- Carries up to 2.1 A from a server's header pin to a fan lead, through 50 matings, at -10 to 70 °C.
- Datum: its back end, on the pin's axis.
- Pin: 0.64 mm square; its tip comes to 8.3 mm from the datum or nearer.
- Lead: stranded 22 AWG, 1.5 mm over the insulation.
- Plastic cavity: 2.16 mm wide, 11.3 long, floor 1.6 mm from the axis. A step at 6.05 mm stops the contact going in. A sprung finger drops in at 4.3 mm, reaches to 0.75 mm from the axis on the side away from the floor, and must hold it against pulling out.
- Four in each fan: 400,000 a year.

At 400,000 a year this is a stamping: 0.25 mm phosphor bronze on a carrier strip, gold over nickel, crimped from the reel.

Two leaves, 1.2 mm wide and 4.3 long, close to 0.16 mm. The pin bends each by (0.64 - 0.16)/2 = 0.24 mm, 4.4 mm from the box. With a stiff root that makes 1.5 N and 3 × 110,000 × 0.25 × 0.24 / (2 × 4.4²) = 510 MPa, so the strip must be spring hard. Together the leaves have 0.6 mm² for 2.1 A. They touch the pin about 10.4 mm from the back, so at least 2.1 mm of pin lies past the touching point. Their ends flare to let it in.

The body is a U section 1.8 mm wide. Its box stops at the cavity's step, and two taller tabs give the plastic finger 0.5 mm to hold. At the back, one pair of wings folds on the strands and one closes round the insulation.

The part in FreeCAD (millimetres):

```python
"""Contact. As crimped: one pair of wings is folded down on the lead's strands, the other closed round its insulation."""

from math import cos, radians, sin
import FreeCAD as App
import Part
from FreeCAD import Vector

STRIP, BEND_R, CONTACT_W, FLOOR_X, SPINE_H = 0.25, 0.5, 1.8, 1.45, 0.85
GRIP_Y, CRIMP_Y, BOX_Y, TAB_L, TAB_H = (-1.2, 0), (-3.5, -1.7), (-6, -4.4), 0.8, 2.7
LEAF_W, LEAF_ROOT, LEAF_L, LEAF_ANGLE, FLARE_L, FLARE_ANGLE = 1.2, -6.3, 4.3, 8, 0.6, 30


def polar(radius, angle):
    return Vector(0, radius * cos(radians(angle)), radius * sin(radians(angle)))


def bar(x0, x1, width, start, end):
    """A bar along Y, centred on z = 0."""
    return Part.makeBox(x1 - x0, end - start, width, Vector(x0, start, -width / 2))


def long_edges(solid):
    """The edges along Y."""
    return [e for e in solid.Edges if abs(e.tangentAt(e.FirstParameter).y) > 0.9]


def floor_edges(solid):
    """The edges along Y on the floor's side."""
    return [e for e in long_edges(solid) if e.CenterOfMass.x > solid.CenterOfMass.x]


def channel(start, end, height):
    """A length of the contact's U section, with walls of that height."""
    top = FLOOR_X - height
    outer = bar(top, FLOOR_X, CONTACT_W, start, end)
    outer = outer.makeFillet(BEND_R + STRIP, floor_edges(outer))
    inner = bar(top, FLOOR_X - STRIP, CONTACT_W - 2 * STRIP, start, end)
    inner = inner.makeFillet(BEND_R, floor_edges(inner))
    return outer.cut(inner)


def contact_body():
    """Spine, box with its locking tabs, and two leaves. They close to 0.16; the server's pin of 0.64 bends each by 0.24, with up to 1.5 N."""
    root = Vector(0, LEAF_ROOT, CONTACT_W / 2 - STRIP)
    waist = root + polar(LEAF_L, 180 + LEAF_ANGLE)
    tip = waist + polar(FLARE_L, 180 - FLARE_ANGLE)

    # the strip's outer side, mitred at the two bends
    root_turn, waist_turn = LEAF_ANGLE / 2, (LEAF_ANGLE + FLARE_ANGLE) / 2
    outer_root = root + polar(STRIP / cos(radians(root_turn)), 90 + root_turn)
    outer_waist = waist + polar(STRIP / cos(radians(waist_turn)), 90 + LEAF_ANGLE - waist_turn)
    outer_tip = tip + polar(STRIP, 90 - FLARE_ANGLE)

    start = Vector(0, BOX_Y[0], root.z)
    profile = Part.makePolygon([
        start, root, waist, tip,
        outer_tip, outer_waist, outer_root, Vector(0, BOX_Y[0], root.z + STRIP),
        start,
    ])
    leaf = Part.Face(profile).extrude(Vector(LEAF_W, 0, 0)).translated(Vector(-LEAF_W / 2, 0, 0))
    for corner, radius in (
        (root, BEND_R),
        (outer_root, BEND_R + STRIP),
        (waist, BEND_R + STRIP),
        (outer_waist, BEND_R),
    ):
        edge = min(leaf.Edges, key=lambda e: e.CenterOfMass.distanceToPoint(corner))
        leaf = leaf.makeFillet(radius, [edge])

    return (
        channel(BOX_Y[0], 0, SPINE_H)
        .fuse(channel(*BOX_Y, SPINE_H + LEAF_W))
        .fuse(channel(BOX_Y[1] - TAB_L, BOX_Y[1], TAB_H))
        .fuse(leaf)
        .fuse(leaf.mirror(Vector(0, 0, 0), Vector(0, 0, 1)))
    )


top = FLOOR_X - SPINE_H
crimp = bar(top, top + STRIP, CONTACT_W - STRIP, *CRIMP_Y)
grip = bar(FLOOR_X - CONTACT_W, FLOOR_X, CONTACT_W, *GRIP_Y)
grip = grip.makeFillet(BEND_R + STRIP, long_edges(grip))
grip_bore = bar(FLOOR_X - CONTACT_W + STRIP, FLOOR_X - STRIP, CONTACT_W - 2 * STRIP, *GRIP_Y)
grip_bore = grip_bore.makeFillet(BEND_R, long_edges(grip_bore))

result = contact_body().fuse(crimp).fuse(grip).cut(grip_bore).removeSplitter()
Part.show(result)
```
